The picker of a tote robot turns on a crossed-roller ring. We need the piece between the ring's turning inner race and the picker's 10 mm base plate.

From the inner race's top face: the race has a 90 mm bore and twelve M8 threads on a 112 mm circle, and its top is flat out to 147 mm diameter. The fixed outer race starts at 148 mm, with its top at the same height, and the base plate, which reaches far over it, must never touch it. The base has an 80 mm hole and matching screw holes. It need only be centred within 0.2 mm, since the drive belt is adjusted afterwards. Three cables, up to 7 mm thick, come up through the middle on a 30 mm circle and twist as the picker turns.

The load is 800 N down, 310 N m of tilt and 80 N m of torque. 300 a year.

Everything here is round, so it is turned from 6061 aluminium in one piece, and then drilled.

A 4 mm flange does the main job: it lifts the base plate 4 mm clear of the fixed race. It is 134 mm across, which supports the base well outside the screws and stays on the turning race. The flange is only squeezed between two flat faces. Tilt adds 4 x 310 / (12 x 0.112) = 920 N to the worst screw, little for an M8. Twelve 9 mm holes let the screws run from the base straight into the race.

Two spigots do the centring. The lower is 89.96 mm, a close fit in the race, and 8 mm deep. The upper is 79.7 mm and 7 mm high, so the base drops on easily and still sits within 0.2 mm.

The 60 mm bore leaves the cables room to twist, and its chamfered edges don't cut them. The spigots have the same 0.8 mm lead-in.

The part in build123d (millimetres):

```python
"""Slew hub."""

import math
from functools import cache
from build123d import *

CUT = Mode.SUBTRACT
CLEAR = {3: 3.4, 4: 4.5, 5: 5.5, 6: 6.6, 8: 9, 10: 11}  # clearance holes, ISO 273 medium
LEAD_IN = 0.8
SLEW_BORE = 90
SLEW_PCI = 112
SLEW_HUB_T, SLEW_HUB_D, SLEW_HUB_BORE, SLEW_HUB_PILOT = 4, 134, 60, 80


def ring(pcd, count, start=0):
    return [(pcd / 2 * math.cos(a), pcd / 2 * math.sin(a)) for a in (math.radians(start + 360 * k / count) for k in range(count))]


def outline(plane, corners):
    """A closed outline; a third number rounds that corner."""
    with BuildSketch(plane) as sketch:
        with BuildLine():
            Polyline([c[:2] for c in corners], close=True)
        make_face()
        for radius in {c[2] for c in corners if len(c) > 2 and c[2]}:
            spots = [Vector(c[:2]) for c in corners if c[2:] == (radius,)]
            fillet([v for v in sketch.vertices() if any((Vector(v) - s).length < 1e-6 for s in spots)], radius)
    return sketch.sketch


def rods(places, d, span, mode=Mode.ADD):
    with Locations(*[p * Pos(0, 0, sum(span) / 2) for p in places]):
        Cylinder(d / 2, abs(span[1] - span[0]), mode=mode)


def holes(places, d, depth):
    rods(places, d, (-depth, 0), CUT)


def turned(*profile, mode=Mode.ADD):
    revolve(outline(Plane.XZ, profile), Axis.Z, mode=mode)


SLEW_HUB_SPIGOTS, SLEW_HUB_Z = (SLEW_BORE - 0.04, SLEW_HUB_PILOT - 0.3), (-8, SLEW_HUB_T + 7)


@cache
def make_slew_hub():
    (low, high), (under, top), bore, r, c = [d / 2 for d in SLEW_HUB_SPIGOTS], SLEW_HUB_Z, SLEW_HUB_BORE / 2, SLEW_HUB_D / 2, LEAD_IN
    with BuildPart() as hub:
        turned((bore, under + c), (bore + c, under), (low - c, under), (low, under + c), (low, 0), (r, 0), (r, SLEW_HUB_T), (high, SLEW_HUB_T), (high, top - c), (high - c, top), (bore + c, top), (bore, top - c))
        holes([Pos(x, y, SLEW_HUB_T) for x, y in ring(SLEW_PCI, 12)], CLEAR[8], SLEW_HUB_T)
    return hub.part


result = make_slew_hub()
```
